A live copper busbar at 500 V DC needs a touch guard that goes on by hand from one end and stays put, 30,000 a year. The bar is 61 mm long and 1.5 thick and stands 14 high, measured from the underside of its four pins. The pins, 5 x 1.5, leave its foot on one side only, at 17.8 pitch, and enter fuse holders whose faces are 3.2 mm from the bar's middle plane. A cable lug's sleeve passes 1.1 mm beneath the pins' underside. At full load on a hot day the copper may reach 80 °C.

The bar has one section along its length, so the guard can be an extruded profile, sawn to 68 mm, with no mould to pay for. It overhangs the bar by 3.5 mm at each end, and the open slot there is only 2.4 mm wide, too narrow for a finger.

At 80 °C many cheap plastics go soft, so I take flame-retardant polycarbonate, good to about 120 °C.

The profile is a channel 5.4 mm thick with 1.5 mm walls. One side stops 3.2 mm above the floor to let the pins out. The floor is only 1 mm, because the sleeve passes 1.1 beneath, and the side toward the holders stays 0.5 mm off them.

Two small beads inside stand 1.2 mm apart. The 1.5 mm bar spreads them, and that grip holds the cover. Elsewhere the slot is loose sideways, with 0.45 mm on each side of the bar. In height it has 0.4 mm of play: with 14 mm of slot for 14 mm of bar, a profile that comes out slightly low would bind and wouldn't slide on by hand. So the channel is 14.4 high inside and 16.9 outside. Once on, the cover is pushed up until its floor meets the pins, since the sleeve leaves only 0.1 mm below it.

The model, in OpenSCAD:

```openscad
// Comb cover. A springy channel that wraps the bar; its two beads are drawn 0.15 into it

$fn = 96;

COMB_T = 1.5;
COMB_H = 14;
COVER_L = 68;

out = 2.7;
slot = 1.2;
bead = COMB_T / 2 - 0.15;
roof = COMB_H + 0.4;  // its underside; the play lets the cover slide on by hand

function both_sides(half) = concat(
    [for (i = [len(half) - 1 : -1 : 0]) [-half[i][0], half[i][1]]],
    half
);

module cover() {
    rotate([90, 0, 90])
        linear_extrude(height = COVER_L, center = true)
            polygon(concat(
                [[-out, -1], [out, -1], [out, roof + 1.5], [-out, roof + 1.5], [-out, 3.2], [-slot, 3.2]],
                both_sides([[slot, roof], [slot, 6.5], [bead, 5.8], [bead, 5.2], [slot, 4.5]]),
                [[slot, 0], [-out, 0]]
            ));
}

cover();
```
